Design the main moulding of a drone's detachable right wing, 300 a year. From the centre line (x outboard, y forward, z from the chord plane), the leading edge runs from (145, 190) to (742, -66) and the trailing edge from (145, -104) to (742, -231). A rib closes the root at x = 146.5, and a fin the tip. Inside lie a 12 mm sleeve at y = 45 to x = 390, an 8 mm sleeve at y = -22, z = -1.5 to x = 268, a 6 mm spar from (240, 15) to (745, -132), ribs at x = 246 and 372, a lock pin at y = 105, and a servo lead at y = 27 with a 12 × 10 × 5 mm plug at the root and another that ends at (407, 23). The fin's knee has an 8.8 mm socket, which sits round the spar for the last 20 mm inside the tip. A 62 × 68 mm servo frame centres on (432, 5), turned 12°. An elevon of 55 mm chord fills x = 223 to 664 on four 3 mm hinge legs, 20 mm deep, which meet the hinge line at x = 252, 379, 506 and 634. A separate underside closes the wing. Lift is 40 N at x = 390, of which 17 N acts at x = 548.

Tubes and ribs carry the bending, so this piece has to hold them in line, give the wing its shape and stay light. I mould it in EPO foam.

Everything inside lies on or near the chord plane, so the panel has its grooves on that plane and stands open below. The frame of sleeves, ribs and spar is bonded in from beneath in one go. The leading and trailing edges stay with this moulding at full depth, so each comes from one piece.

Six hollows leave a 5 mm skin. Between the two ribs the foam stays solid from spar to main sleeve, where the outer wing's load crosses over.

The elevon's gap gives it 1.5 mm at each end and reaches 0.8 mm ahead of the hinge line. The four hinge holes are drilled in a jig after moulding, 3.1 mm wide and 20.2 mm deep, since they run across the mould's pull. A flat on the leading edge takes a wear strip.

The part in CadQuery (millimetres):

```python
"""Right wing."""

import math
import cadquery as cq

SPAN = 1500
CHORD_Z = 130  # chord plane, and the parting of the wing moulds
SEAM_X = 145  # where a panel meets the body
RIB_T = 1.5
FIN_T = 8
PANEL_X = SEAM_X + RIB_T
TIP_X = SPAN / 2 - FIN_T
ROOT_LE, ROOT_TE = 190, -104
TIP_LE, TIP_TE = -66, -231
UP, DOWN = 0.046, 0.049  # section above and below the chord plane, of the chord
CREST = 0.3  # thickest place, of the chord
TE_LAND = 3  # thinnest edge that foam beads fill
STRIP_DEEP = 2.2
DRAFT = 1.5
LE_SWEEP = math.degrees(math.atan((ROOT_LE - TIP_LE) / (TIP_X - SEAM_X)))
TE_SWEEP = math.degrees(math.atan((ROOT_TE - TIP_TE) / (TIP_X - SEAM_X)))
KNEE_SOCKET = (8.8, 20)
MAIN_Y, MAIN_D, MAIN_END = 45, 10, 390
REAR_Y, REAR_D, REAR_END, REAR_DROP = -22, 6, 268, 1.5  # it lies under the chord plane, so that no panel goes on upside down
TUBE_WALL = 1
SPAR_D, SPAR_FROM, SPAR_TO = 6, (240, 15), (TIP_X + 3, -132)
TIES = {"inner": (246, 3, ((-28, -7.3), (53, -9), (53, 9), (-28, 4.3))), "outer": (372, 4, ((-32, -6), (53, -8), (53, 8), (-32, 6)))}  # x, thickness, corners about the chord plane
LEAD_D = 4.6  # the servo lead's way
COVER_PLAN = ((140, 170), (470, 37), (750, -93), (750, -148), (223, -38), (140, -38))  # the underside is a moulding of its own, bonded over sleeves, ribs, spar and lead
WING_WALL = 5
WING_CELLS = (((162, 56), (364, 56), (364, 65), (283, 99), (162, 99)), ((162, 111), (255, 111), (162, 151)), ((162, -13), (236, -13), (236, 34), (162, 34)),
              ((280, -41), (364, -58), (364, -31), (280, -6)), ((380, -62), (600, -108), (600, -99), (380, -35)), ((468, -42), (716, -115), (716, -87), (479, 15)))
PLUG_Y = 27
PLUG = (12, 10, 5)
LOCK_Y = 105
PIN_D = 8
PIN_GROOVE = 5
PIN_TAIL = 25
ELEVON_FROM = 223
ELEVON_TO = 664
ELEVON_CHORD = 55
HINGE_GAP, END_GAP = 0.8, 1.5
HORN_X = 433
HINGES = range(-205, 200, 130)  # along the hinge line, inboard from the horn
HINGE_D, HINGE_LEG = 3, 20
SERVO_SUNK = 3.3
SERVO = (28.5, 13, 26)
SERVO_BAY = (62, 68)
SERVO_BAY_AT = (111, 25)
SERVO_PLUG = (124, 53)  # where the servo's own lead is plugged in, under its cover


def tan(degrees):
    return math.tan(math.radians(degrees))


def cos(degrees):
    return math.cos(math.radians(degrees))


def sin(degrees):
    return math.sin(math.radians(degrees))


def edges_at(x):
    """A panel's leading and trailing edge."""
    return ROOT_LE - (x - SEAM_X) * tan(LE_SWEEP), ROOT_TE - (x - SEAM_X) * tan(TE_SWEEP)


def swell(y, side, front, back, nose, run, blunt, depth):
    """A section's height over (side 1) or under (-1) its middle line: a round nose, and a run-out with a little reflex."""
    a, b = max(1 - (front - y) / (nose * (1 - 0.12 * side)), 0), max(1 - (y - back) / run, 0)
    full = math.sqrt(max(1 - a * a, 0)) * max(1 - b ** (2.6 - 1.1 * blunt - 0.1 * side), 0) ** blunt
    return depth * full + side * TE_LAND / 2 * (front - y) / (front - back)


def wing_z(x, y, side):
    front, back = edges_at(x)
    chord = front - back
    return CHORD_Z + swell(y, side, front, back, CREST * chord, (1 - CREST) * chord, 1, chord * (UP if side > 0 else -DOWN))


def section_points(x, front, back, height, count=24):
    """From the trailing edge along the underside, round the nose and back over the top."""
    turn = 170 / count
    ys = [(k, front + (back - front) * (1 - cos(k * turn)) / (1 - cos(170))) for k in range(-count, count + 1)]
    return [cq.Vector(x, y, height(x, y, 1 if k > 0 else -1)) for k, y in ys]


def section(points):
    return cq.Wire.assembleEdges([cq.Edge.makeSpline(points, parameters=list(range(len(points)))), cq.Edge.makeLine(points[-1], points[0])])


def at(origin, z_dir=(0, 0, 1), x_dir=(1, 0, 0)):
    return cq.Location(cq.Plane(origin, x_dir, z_dir))


HINGE = at((HORN_X, edges_at(HORN_X)[1] + ELEVON_CHORD / cos(TE_SWEEP), CHORD_Z), x_dir=(sin(TE_SWEEP), cos(TE_SWEEP), 0))
SERVO_PLUG_PLACE = HINGE * at((*SERVO_PLUG, 0), x_dir=(0, 1, 0))
SPAR_WAY = (cq.Vector(*SPAR_TO, 0) - cq.Vector(*SPAR_FROM, 0)).normalized()
SPAR_L = round(math.dist(SPAR_FROM, SPAR_TO))
REAR_Z = CHORD_Z - REAR_DROP


def on_spar(x):
    return cq.Vector(*SPAR_FROM, CHORD_Z) + SPAR_WAY * ((x - SPAR_FROM[0]) / SPAR_WAY.x)


KNEE_MOUTH = on_spar(TIP_X) - SPAR_WAY * KNEE_SOCKET[1]


def block(x0, x1, y0, y1, z0, z1):
    return cq.Workplane("XY", origin=(x0, y0, z0)).box(x1 - x0, y1 - y0, z1 - z0, centered=False)


def rod(d, start, way, length):
    return cq.Workplane(cq.Plane(start, (0, 0, 1), way)).circle(d / 2).extrude(length)


def trough(d, plane, length, rise=10, lean=0):
    """A round-bottomed groove along the plane's z, open toward its x; its walls may lean outward."""
    x, y = -d / 2 * sin(lean), d / 2 * cos(lean)
    mouth = y + (rise - x) * tan(lean)
    return (
        cq.Workplane(plane)
        .moveTo(x, -y)
        .lineTo(rise, -mouth)
        .lineTo(rise, mouth)
        .lineTo(x, y)
        .threePointArc((-d / 2, 0), (x, -y))
        .close()
        .extrude(length)
    )


def well(x0, x1, y0, y1, floor, mouth, r=3, draft=DRAFT):
    """A pocket with round corners, which opens from its floor toward its mouth by the draft."""
    more = abs(mouth - floor) * tan(draft)
    plan = cq.Sketch().rect(x1 - x0 + 2 * more, y1 - y0 + 2 * more).vertices().fillet(r + more)
    return cq.Workplane("XY", origin=((x0 + x1) / 2, (y0 + y1) / 2, mouth)).placeSketch(plan).extrude(floor - mouth, taper=draft)


def prism(corners, z0, z1, r=0, taper=0):
    plan = cq.Sketch().polygon([*corners, corners[0]])
    if r:
        plan = plan.vertices().fillet(r)
    return cq.Workplane("XY", origin=(0, 0, z0)).placeSketch(plan).extrude(z1 - z0, taper=taper)


def raised(skin, by, *plans):
    """The skin, lifted, over these plans."""
    return [skin.translate((0, 0, by)).intersect(plan) for plan in plans]


def wing_skin():
    """A panel, with a flat on its leading edge for the wear strip."""
    form = cq.Solid.makeLoft([section(section_points(x, *edges_at(x), wing_z)) for x in (PANEL_X, TIP_X)], True)
    return cq.Workplane(obj=form).cut(block(0, 20, -20, 20, -50, 750).val().moved(strip_place()), clean=False)


def strip_place():
    """On the flat of the right leading edge: x forward, z along the edge."""
    return at((PANEL_X, edges_at(PANEL_X)[0] - STRIP_DEEP / cos(LE_SWEEP), CHORD_Z), (cos(LE_SWEEP), -sin(LE_SWEEP), 0), (sin(LE_SWEEP), cos(LE_SWEEP), 0))


def sleeve_d(joiner):
    return joiner + 2 * TUBE_WALL


def tie_place(name):
    """A flat piece drawn in (y, z), from x outward."""
    x, thick, _ = TIES[name]
    return at((x - thick / 2, 0, CHORD_Z), (1, 0, 0), (0, 1, 0))


def tie_blank(name, play):
    _, thick, corners = TIES[name]
    return (
        cq.Workplane("XY", origin=(0, 0, -play))
        .polyline(corners)
        .close()
        .offset2D(play, "intersection")
        .extrude(thick + 2 * play)
        .edges("|Z")
        .fillet(5 + play)
    )


def root_grooves(side):
    """Half in a panel (1) and half in its cover (-1): sleeves, ribs, spar, knee, servo lead, both its plugs, and the lock pin's head and tail."""
    start, way = PANEL_X - 3, (1, 0, 0)
    return [
        rod(sleeve_d(MAIN_D) + 0.1, (start, MAIN_Y, CHORD_Z), way, MAIN_END - start),
        trough(sleeve_d(REAR_D) + 0.1, cq.Plane((start, REAR_Y, REAR_Z), (0, 0, -side), way), REAR_END - start, 5),
        rod(LEAD_D, (start, PLUG_Y, CHORD_Z), way, SERVO_PLUG_PLACE.toTuple()[0][0] - start),
        rod(PIN_D + 4.4, (start, LOCK_Y, CHORD_Z), way, 5.2),
        rod(PIN_GROOVE + 0.1, (start, LOCK_Y, CHORD_Z), way, PIN_TAIL + 5.5),
        block(-1, PLUG[0] + 0.1, -PLUG[1] / 2 - 0.1, PLUG[1] / 2 + 0.1, -PLUG[2] / 2 - 0.1, PLUG[2] / 2 + 0.1).val().moved(SERVO_PLUG_PLACE),
        rod(SPAR_D + 0.1, on_spar(SPAR_FROM[0] - 0.5), SPAR_WAY, SPAR_L),
        rod(KNEE_SOCKET[0] + 0.2, KNEE_MOUTH - SPAR_WAY * 0.5, SPAR_WAY, KNEE_SOCKET[1] + 6),
        *(tie_blank(name, 0.1).val().moved(tie_place(name)) for name in TIES),
        block(start, SEAM_X + PLUG[0] + 0.1, PLUG_Y - PLUG[1] / 2 - 0.1, PLUG_Y + PLUG[1] / 2 + 0.1, CHORD_Z - PLUG[2] / 2 - 0.1, CHORD_Z + PLUG[2] / 2 + 0.1),
    ]


def servo_pocket():
    (x, y), (long, wide) = SERVO_BAY_AT, SERVO_BAY
    bay = well(x - long / 2 - 0.2, x + long / 2 + 0.2, y - wide / 2 - 0.2, y + wide / 2 + 0.2, 0, -16)
    deep = well(x - long / 2 + 6, x + long / 2 - 6, y - wide / 2 + 3, y + wide / 2 - 3, SERVO[1] / 2 - SERVO_SUNK + 0.8, -6)
    return [pocket.val().moved(HINGE) for pocket in (bay, deep)]


def wing_blank():
    """The panel with the gap for the elevon."""
    x0, x1 = ELEVON_FROM - END_GAP, ELEVON_TO + END_GAP
    line = [(x, edges_at(x)[1] + (ELEVON_CHORD + HINGE_GAP) / cos(TE_SWEEP)) for x in (x0, x1)]
    gap = prism((line[0], (x0, -300), (x1, -300), line[1]), 110, 150)
    return wing_skin().cut(gap, clean=False)


def wing_cuts(side):
    """What is sunk into a panel (1) or its cover (-1) from the face where they are bonded."""
    cells = raised(wing_skin(), -side * WING_WALL, *(prism(cell, CHORD_Z - side / 2, CHORD_Z + 12 * side, r=3, taper=DRAFT) for cell in WING_CELLS))
    return [*root_grooves(side), *cells]


def cover_seat():
    return prism(COVER_PLAN, 105, CHORD_Z, r=4)


def hinge_holes(way):
    """Blind holes for the hinges' legs, forward into a panel (1) or aft into an elevon (-1), on the hinge line's axes."""
    return [rod(HINGE_D + 0.1, (0, y, 0), (way, 0, 0), HINGE_LEG + 1) for y in HINGES]


def carved(form, *cuts):
    for cut in cuts:
        form = form.cut(cut, clean=False)
    return form


def make_right_wing():
    return carved(wing_blank(), cover_seat(), *servo_pocket(), *wing_cuts(1), *(hole.val().moved(HINGE) for hole in hinge_holes(1)))


result = make_right_wing()
```
